Please design the deck of a small six-legged walking robot. Take its middle as datum, x across and y along.

- Six micro servos enter from below, shafts up, at x = ±12.2 and y = -64, 0 and 64 mm. Each case is 22.7 × 12.2 mm, with its shaft 5.9 mm from the inboard end. Tabs lie against the underside, with 2 mm tapping screws at x = ±3.75 and ±31.55.
- A controller hangs below on M3 spacers at (±14, ±39), with screw heads flush on top.
- Each middle leg has a hip block 16 mm wide that starts 32.7 mm from its shaft and passes at deck level. It needs 75° of swing in all.
- Each middle servo puts up to 0.13 N m of bending into the deck.
- Owners fix 100 g on top with small screws or straps.

It is used indoors. We need 1,000 a year, in small batches.

Servos mount to one flat face, so the deck is a single 3 mm acrylic plate, cut by laser without tooling.

The outer tab screws set the width at the servo rows: 70 mm leaves 3.45 mm from screw centre to edge. Between the rows the plate narrows to 55 mm. With a straight 70 mm edge, the middle hip blocks would touch at about 34° each way, short of the 75° total.

The length is 135 mm, which puts the end screws 3.5 mm from the edge. The corner servos' cases reach past that, so their windows are open notches. Beside the middle windows 24 mm remains: 130 / (24 × 3² / 6) = 3.6 MPa.

Twelve 1.6 mm pilots are drilled after cutting, for screws that form their own thread. The four spacer holes are countersunk to 6.3 mm for flush heads. Eight 3 mm holes and two 25 × 10 mm slots take the owner's payload.

CAD program (build123d, mm):

```python
"""Body plate."""

from build123d import *

SHEET = 3
CORNER = 1
INNER_CORNER = 0.5
WINDOW_PLAY = 0.25
SMALL_PILOT = 1.6
M3_CLEAR = 3.4
M3_SINK = 6.3
CASE_L = 22.7
CASE_W = 12.2
CASE_NOSE = 5.9
CASE_MID = CASE_L / 2 - CASE_NOSE
TAB_PITCH = 27.8
TAB_HOLES = [(CASE_MID - TAB_PITCH / 2, 0), (CASE_MID + TAB_PITCH / 2, 0)]
WINDOW_L, WINDOW_W = CASE_L + 2 * WINDOW_PLAY, CASE_W + 2 * WINDOW_PLAY
BODY_L, BODY_W, WAIST_W = 135, 70, 55
ROW_PITCH, HIP_X = 64, 12.2
WAIST_FROM, WAIST_TO = 18.5, 46.5
SLOT_L, SLOT_W, SLOT_Y = 25, 10, 37.5
DECK_X, DECK_NEAR, DECK_FAR = 14, 14.5, 39
CORNER_HOLE_X, CORNER_HOLE_Y = 23.5, 54.5
SPARE_D = 3
SPACER_PLACES = [(x, y) for y in (-DECK_FAR, DECK_FAR) for x in (-DECK_X, DECK_X)]  # countersunk for the controller


def body_pilots():
    return [(side * (HIP_X + x), row * ROW_PITCH) for row in (-1, 0, 1) for side in (-1, 1) for x, _ in TAB_HOLES]


with BuildPart() as plate:
    with BuildSketch() as outline:
        Rectangle(BODY_W, BODY_L)
        with GridLocations(BODY_W, WAIST_FROM + WAIST_TO, 2, 2):
            Rectangle(BODY_W - WAIST_W, WAIST_TO - WAIST_FROM, mode=Mode.SUBTRACT)
        fillet(outline.vertices(), CORNER)
        with GridLocations(2 * (HIP_X + CASE_MID), ROW_PITCH, 2, 3):
            RectangleRounded(WINDOW_L, WINDOW_W, INNER_CORNER, mode=Mode.SUBTRACT)
        ends = outline.vertices().group_by(Axis.Y)
        fillet((ends[0] + ends[-1]).filter_by(lambda v: abs(v.X) < BODY_W / 2 - 2 * CORNER), CORNER)
        with GridLocations(0, 2 * SLOT_Y, 1, 2):
            RectangleRounded(SLOT_W, SLOT_L, INNER_CORNER, mode=Mode.SUBTRACT)
    extrude(amount=SHEET)
    with GridLocations(2 * CORNER_HOLE_X, 2 * CORNER_HOLE_Y, 2, 2):
        Hole(SPARE_D / 2)
    with GridLocations(2 * DECK_X, 2 * DECK_NEAR, 2, 2):
        Hole(SPARE_D / 2)
    with Locations([(x, y, SHEET) for x, y in SPACER_PLACES]):
        CounterSinkHole(M3_CLEAR / 2, M3_SINK / 2, counter_sink_angle=90)
    with Locations(body_pilots()):
        Hole(SMALL_PILOT / 2)

result = plate.part
```
